Two drone motors stand back to back on a pair of 3 mm plates, 17 mm apart. The plates are screwed together only on the arm's side, 24 mm inboard of the motors' axis, so their outer ends are free. I need a prop between those ends, so that a knock on one motor doesn't bend its plate toward the other.

Each plate has a 3 mm hole for it, 18 mm outboard of the axis. The motors are already on the plates when these are joined, and each motor's 44.5 mm bell turns 4.5 mm above its plate's outer face, so no tool reaches that hole from outside. The prop must stay put while the second plate is lowered on. Count on a 100 N knock, rain and vibration. Four per aircraft makes 400 a year.

The prop only works in compression, so it needs shoulders, not threads. A screw could not be reached under the motor's bell anyway.

It is a 5 mm bar of 6061-T6, turned down to a 2.8 mm pin at each end. The body is 17 mm long and its shoulders hold the plates apart. Round a 3 mm hole, each shoulder keeps 12.6 mm² of contact, so a 100 N knock presses with 8 MPa.

The pins are 2.8 mm long in 3 mm plates, and so end 0.2 mm below the motors' seats. Their 0.2 mm of play in diameter lets the second plate drop on without a fight and leaves room for adhesive. The post is bonded into the lower plate and merely stands in the upper one, so the mount still comes apart. Chamfers of 0.3 mm lead the pins in.

CAD program (CadQuery, mm):

```python
"""Motor post. Props the outer ends of the two motor plates apart against knocks; it is bonded into the lower one."""

import cadquery as cq

FRAME_GAP = 17
MOUNT_T = 3
POST_D = 5
POST_PIN = 2.8
Z_MOTOR = FRAME_GAP / 2 + MOUNT_T  # from the arm's axis
POST_L = 2 * Z_MOTOR - 0.4

pin = cq.Workplane("XY").cylinder(POST_L, POST_PIN / 2).faces("<Z or >Z").edges().chamfer(0.3)
post = cq.Workplane("XY").cylinder(FRAME_GAP, POST_D / 2).union(pin)

result = post
```
